- Links a rotating bearing to two steel cheeks that carry the C of an X-ray stand.
- Datum: centre of the face toward the bearing; x forward along the rotation axis.
- Bearing: outside 306, 12 M10 screws on a 272 circle. It must be centred on 232, where its two rings part.
- A stop pin with M12 stud stands on that face at radius 65, straight above the axis.
- Cheeks: 20 thick, inner faces at y = ±110, bearing on this part from x = 105 to 220, 236 high.
- A cable bundle of 78 passes along the axis.
- A gearbox begins at x = 225.
- Load: 260 kg, centre of gravity 1.05 m forward, in any rotary position.
- 100 a year.

A round flange has to become a square box with a cable way through both. That is a casting: from solid, most of the block would be cut away. I choose sand-cast A356, whose pattern is affordable at 100 a year, with 1.5° of draft. Left sharp, the inner corner where the box meets the back of the flange could tear as the casting cools. The box's four edges stand up to 15 outside the flange, and would meet its rim just as sharply. So all these inner corners have a fillet of 10. Where the box crosses the rim the fillets run out, and the corner left there is blunt, 140° or more.

The flange is 36 thick, which gives the M10 screws about two diameters of thread in aluminium. A seat milled 2 deep leaves a 232 mm spigot to centre the bearing. The bore is 94 or more, and a pocket opens to the front.

Each cheek gets six M10 threads and two 12 mm dowels, 180 apart. The load's moment at the dowels is 260 × 9.81 × 0.89 = 2.27 kN m. Upright, each dowel sees 2,270 / 2 / 0.18 = 6.3 kN. Turned on its side, one cheek pulls and the other pushes, 0.22 m apart, and each dowel sees 2,270 / 2 / 0.22 = 5.2 kN. Both forces run along x, so at about 40° from upright the worst dowel sees √(6.3² + 5.2²) = 8.2 kN, or 34 MPa on the 20 mm that it sits in the aluminium. The side walls are at least 26 thick, so these holes end before the pocket. Cheeks and body are reamed together and stay a set.

The part in CadQuery (millimetres):

```python
"""Holder body. The brief's datum lies at x = -1300, y = z = 0 here; the axes point the same ways."""

import math
import cadquery as cq

X, Y, Z = cq.Vector(1, 0, 0), cq.Vector(0, 1, 0), cq.Vector(0, 0, 1)
BOTH = (-1, 1)
FAR = 3000  # longer than the part

PITCH = {10: 1.5, 12: 1.75}
DRILL_POINT = math.tan(math.radians(20))

PLAY = 0.05  # between the moving and the fixed part of a bought unit

# The crossed-roller slewing ring, whose outer ring is screwed to the flange
RING_SPLIT, RING_OUTSIDE, RING_HEIGHT = 232, 306, 40
RING_BOLT, RING_OUTER_CIRCLE, RING_COUNT = 10, 272, 12
RING_ENGAGEMENT = 2  # of the outer screws, in diameters; more in aluminium
RING_SEAT = 2

FOOT_PLATE_X = -1340
ROTATION_STOP_R = 65
CHEEK_Y, CHEEK_BACK = 110, -1195
HUB_X = FOOT_PLATE_X + RING_HEIGHT
HUB_D, HUB_THICKNESS, HUB_BORE = RING_OUTSIDE, 36, 94
BODY_FRONT, BODY_HALF_HEIGHT, BODY_POCKET, CAST_DRAFT = -1080, 128, (84, 108), 1.5
CAST_FILLET = 10  # in the inner corners between flange and box
PARTING = HUB_X + HUB_THICKNESS

CHEEK_SCREWS_X, CHEEK_SCREW_PITCH = (CHEEK_BACK + 20, BODY_FRONT - 22), 90
DOWEL_SEAT_D = 11.98
DOWEL_SEAT_DEPTH = 22


def drafted(x, way, half_y, half_z, r, depth):
    """A prism on the plane at x whose sides lean in."""
    section = cq.Sketch().rect(2 * half_y, 2 * half_z).vertices().fillet(r)
    return (
        cq.Workplane(cq.Plane((x, 0, 0), Y, X * way))
        .placeSketch(section)
        .extrude(depth, taper=CAST_DRAFT)
    )


def turned(points):
    """A body turned about the x axis from its (x, r) profile."""
    return cq.Workplane("XY").polyline(points).close().revolve(360, (0, 0, 0), (1, 0, 0))


def flare(plane, r, x, way):
    """Half a section (x, r) that widens in a fillet toward the plane at x, from the side way. It is let a little into both faces, so that it crosses them in spite of their draft."""
    near, far, r = x - 0.05 * way, x + (CAST_FILLET - 0.05) * way, r - 0.3
    reach = CAST_FILLET * math.sqrt(0.5)
    return (
        cq.Workplane(plane)
        .moveTo(near, 0)
        .lineTo(near, r + CAST_FILLET)
        .threePointArc((far - way * reach, r + CAST_FILLET - reach), (far, r))
        .lineTo(far, 0)
        .close()
    )


def cast_fillets(y, z, r):
    """Round the box's foot as far as the flange reaches, and round the flange's rim as far as the box does."""
    hub = HUB_D / 2
    top, lean = PARTING + CAST_FILLET, CAST_FILLET * math.tan(math.radians(CAST_DRAFT))
    foot = cq.Workplane("XY")
    for way, half, straight in ((Z, y, z - r), (Z * -1, y, z - r), (Y, z, y - r), (Y * -1, z, y - r)):
        foot = foot.union(flare(cq.Plane(way * -straight, X, way), half, PARTING, 1).extrude(2 * straight))
    foot = foot.intersect(turned([(PARTING, 0), (PARTING, hub), (top, hub - lean), (top, 0)]))

    rim = (
        flare(cq.Plane.XY(), hub, PARTING, -1)
        .revolve(360, (0, 0, 0), (1, 0, 0))
        .intersect(drafted(PARTING, -1, y, z, r, CAST_FILLET))
    )
    return foot, rim


def holder_casting():
    """The holder's body as it is cast, parted behind its flange."""
    hub, lean = HUB_D / 2, HUB_THICKNESS * math.tan(math.radians(CAST_DRAFT))
    sides = (CHEEK_Y + 8, BODY_HALF_HEIGHT, 14)
    foot, rim = cast_fillets(*sides)
    pocket = drafted(BODY_FRONT, -1, *BODY_POCKET, 22, BODY_FRONT - PARTING).faces("<X").edges().fillet(10)
    hub_bore = turned(
        [
            (PARTING + 1, 0),
            (PARTING + 1, HUB_BORE / 2),
            (PARTING, HUB_BORE / 2),
            (HUB_X, HUB_BORE / 2 + 1.5),
            (HUB_X, 0),
        ]
    )
    return (
        turned([(PARTING, 0), (PARTING, hub), (HUB_X, hub - lean), (HUB_X, 0)])
        .union(drafted(PARTING, 1, *sides, BODY_FRONT - PARTING))
        .union(foot)
        .union(rim)
        .cut(pocket)
        .cut(hub_bore)
    )


def bore(places, profile):
    """The hole whose (r, z) profile is given, at each place."""
    cutter = (
        cq.Workplane("XZ")
        .polyline([(0, profile[0][1]), *profile])
        .close()
        .revolve(360, (0, 0, 0), (0, 1, 0))
        .val()
    )
    return places.eachpoint(lambda place: cutter.moved(place), True)


def tapped(places, d, length):
    """Blind threaded holes, with the drill's point, for screws that reach that far into the work."""
    r, core, pitch = d / 2, (d - PITCH[d]) / 2, PITCH[d]
    thread, drilled = -length - 2 * pitch, -length - 4 * pitch
    return bore(places, [(r, 1), (r, thread), (core, thread), (core, drilled), (0, drilled - core * DRILL_POINT)])


def dowel_holes(places, d):
    """Blind in the body."""
    r, bottom = d / 2, -DOWEL_SEAT_DEPTH
    return bore(places, [(r, 1), (r, bottom), (0, bottom - r * DRILL_POINT)])


body = holder_casting()

# Flats for the cheeks
for a in BOTH:
    body = body.cut(
        cq.Workplane("XY")
        .box(BODY_FRONT - CHEEK_BACK, FAR, 2 * FAR)
        .translate(((CHEEK_BACK + BODY_FRONT) / 2, a * (CHEEK_Y + FAR / 2), 0))
    )

# Seat of the slewing ring
body = body.cut(
    cq.Workplane("YZ", origin=(HUB_X, 0, 0))
    .circle((RING_OUTSIDE + 6) / 2)
    .circle((RING_SPLIT + PLAY) / 2)
    .extrude(RING_SEAT)
)

# Rotation hub screws and stop pin
hub_screws = cq.Workplane(cq.Plane((HUB_X + RING_SEAT, 0, 0), Z, X * -1)).polarArray(
    RING_OUTER_CIRCLE / 2, 180 / RING_COUNT, 360, RING_COUNT
)
stop_pin = cq.Workplane(cq.Plane((HUB_X, 0, 0), Z, X * -1)).pushPoints([(ROTATION_STOP_R, 0)])
body = body.cut(tapped(hub_screws, RING_BOLT, RING_ENGAGEMENT * RING_BOLT)).cut(tapped(stop_pin, 12, 22))

# Cheek screws and dowels
for a in BOTH:
    cheek = cq.Plane((sum(CHEEK_SCREWS_X) / 2, a * CHEEK_Y, 0), X, Y * a)
    screws = cq.Workplane(cheek).rarray(CHEEK_SCREWS_X[1] - CHEEK_SCREWS_X[0], CHEEK_SCREW_PITCH, 2, 3)
    dowels = cq.Workplane(cheek).pushPoints([(0, -CHEEK_SCREW_PITCH), (0, CHEEK_SCREW_PITCH)])
    body = body.cut(tapped(screws, 10, 16)).cut(dowel_holes(dowels, DOWEL_SEAT_D))

result = body
```
